This part closes the battery well of a serving robot, holds the battery down and carries the motor driver. The datum is the well's middle, on top of the steel plate around it; x is forward.

- The well reaches x = ±58, y = ±77. A notch for the battery's plug runs on from it to x = −90, between y = −70 and −20.
- The plate has M4 threads at x = 37 and −73, y = ±86.
- The battery weighs 4.5 kg. Its top lies 3.5 mm below the plate's top face, with a 5 mm foam pad to be squeezed into that gap.
- The driver, 0.43 kg, stands on top and needs M4 threads at x = −46 and 14, y = ±73.
- Cable grommets with 30 mm flanges sit at x = 70, y = ±96.

Allow for 3 g jolts at door sills. The cover comes off with the driver still on it. 1,000 a year.

Everything it touches is flat, so a flat plate is enough: 3 mm mild steel, cut by laser, tapped and zinc-plated.

It measures 156 × 186 mm, from x = −94 to 62, and so overlaps well and plug notch by at least 4 mm. The front corners would run under the grommets' flanges; cutting 14 mm off them leaves nearly 3 mm. The rear corners are cut alike.

A 3 g jolt of the battery is 132 N. Over the 172 mm between screw rows that bends the plate with 5.7 N m, or 24 MPa. Thickness is set by the threads instead: 3 mm holds four turns of M4, so the driver needs no nuts that would stand down toward the battery. Four 4.8 mm holes pass the cover's own screws with play for the plate's tolerances.

CAD program (FreeCAD, mm):

```python
"""Battery cover. Holds the battery down, and carries the motor driver.

The origin lies 22 ahead of the well's middle, on top of the plate."""

import FreeCAD as App
import Part
from FreeCAD import Vector

SIDES = (1, -1)  # left, right
WIDE = {3: 3.6, 4: 4.8, 5: 5.8, 6: 7}  # ISO 273 coarse
COVER_X, COVER_W, COVER_T = (-116, 40), 186, 3  # the well's cover
DRIVER_X = -38
DRIVER = (97, 134, 32)


def paired(*spots):
    """Each (x, y), left and right."""
    return [(x, s * y) for x, y in spots for s in SIDES]


def cornered(x, y, at=(0, 0)):
    """Four spots, x and y to each side of a middle."""
    return [(at[0] + i * x, at[1] + j * y) for i in SIDES for j in SIDES]


COVER_BOLTS = paired((15, 86), (-95, 86))
DRIVER_BOLTS = cornered(30, DRIVER[1] / 2 + 6, (DRIVER_X, 0))


def holes(spots, d):
    """Through holes along z, as cylinders to cut from the cover."""
    return [Part.makeCylinder(d / 2, COVER_T + 2, Vector(x, y, -1)) for x, y in spots]


blank = Part.makeBox(COVER_X[1] - COVER_X[0], COVER_W, COVER_T, Vector(COVER_X[0], -COVER_W / 2, 0))
corners = [e for e in blank.Edges if e.BoundBox.ZLength > COVER_T / 2]
cover = blank.makeChamfer(14, corners)
cover = cover.cut(holes(COVER_BOLTS, WIDE[4]) + holes(DRIVER_BOLTS, 4))

result = cover
Part.show(result)
```
